The pusher that closes either source of a transfer switch swings on this pin at the end of a drive lever. The pin must be fixed in the lever, which is 3 mm thick with a 4 mm hole. The lever swings past the frame's steel cheek, which is 1 mm behind it.

From the lever's outer face, the pusher occupies 0.3 to 3.3 mm. Its eye is 5 mm, hardened and ground, and it turns within 43° on the pin as it is steered from one source to the other. It has to be fitted after the pin and must then stay on.

With dry joints the pusher presses back with about 153 N, square to the pin: an estimated 450 N at the solenoid x 17 / 50 for the levers. The joint is greased at assembly and never again, over 6,000 operations. Output is 10,000 switches a year with one pin in each.

The pin is held at one end only, so the pusher's 153 N bends it. The force acts 1.8 mm from the lever, which gives 275 N mm and about 44 MPa in the 4 mm tenon. That is low; wear decides the material instead, as the eye that turns on it is hard and the grease is never renewed. I use 16MnCr5, case-hardened on the journal. The tenon is left soft, so that it can be riveted over behind the lever. Its head is 0.7 mm high there, which leaves 0.3 mm to the cheek.

Cold heading suits a small stepped pin at this volume, and the clip groove is rolled in. The journal is 4.85 mm, for 0.15 mm of play in the eye, and its shoulder seats on the lever. The groove starts 3.4 mm out, so a clip pushed on from the side keeps the pusher with 0.4 mm of end play. The end is chamfered to lead the pusher on. Zinc plating protects it.

The part in CadQuery (millimetres):

```python
"""Pusher pin."""

import cadquery as cq

LINK_THICK = 3
CRANK_X = 105.5
LINK_X = 108.8
PIN = 5
TENON = 4
RIVET_HEAD = 0.7
RUN5 = PIN - 0.15


def revolve_z(*profile):
    """The profile is in (radius, height)."""
    return cq.Workplane("XZ").polyline(profile).close().revolve(360, (0, 0), (0, 1))


def tenon(diameter, grip):
    """Passes through a plate under the shoulder at z = 0, and is riveted over."""
    head = diameter / 2 + 0.8
    return [(0, -grip - RIVET_HEAD), (head - 0.2, -grip - RIVET_HEAD), (head, -grip), (diameter / 2, -grip), (diameter / 2, 0)]


def clip_groove(diameter, at):
    """The groove for a DIN 6799 clip, as part of a pin's profile."""
    root, wide = CLIP_GROOVES[round(diameter)]
    return [(diameter / 2, at), (root / 2, at), (root / 2, at + wide), (diameter / 2, at + wide)]


def pin_end(diameter, at):
    return [(diameter / 2, at - 0.3), (diameter / 2 - 0.3, at), (0, at)]


CLIP_GROOVES = {3: (2.3, 0.65), 4: (3.2, 0.65), 5: (4, 0.75), 10: (8, 1.05)}  # root and width, by shaft
CRANK_FACE = CRANK_X - LINK_THICK / 2
LINK_FACE = LINK_X - LINK_THICK / 2
CRANK_BACK = CRANK_FACE + LINK_THICK
LINK_BACK = LINK_FACE + LINK_THICK
CLIP_AT = LINK_BACK + 0.1 - CRANK_BACK

result = revolve_z(*tenon(TENON, LINK_THICK), (RUN5 / 2, 0), *clip_groove(RUN5, CLIP_AT), *pin_end(RUN5, CLIP_AT + 2))
```
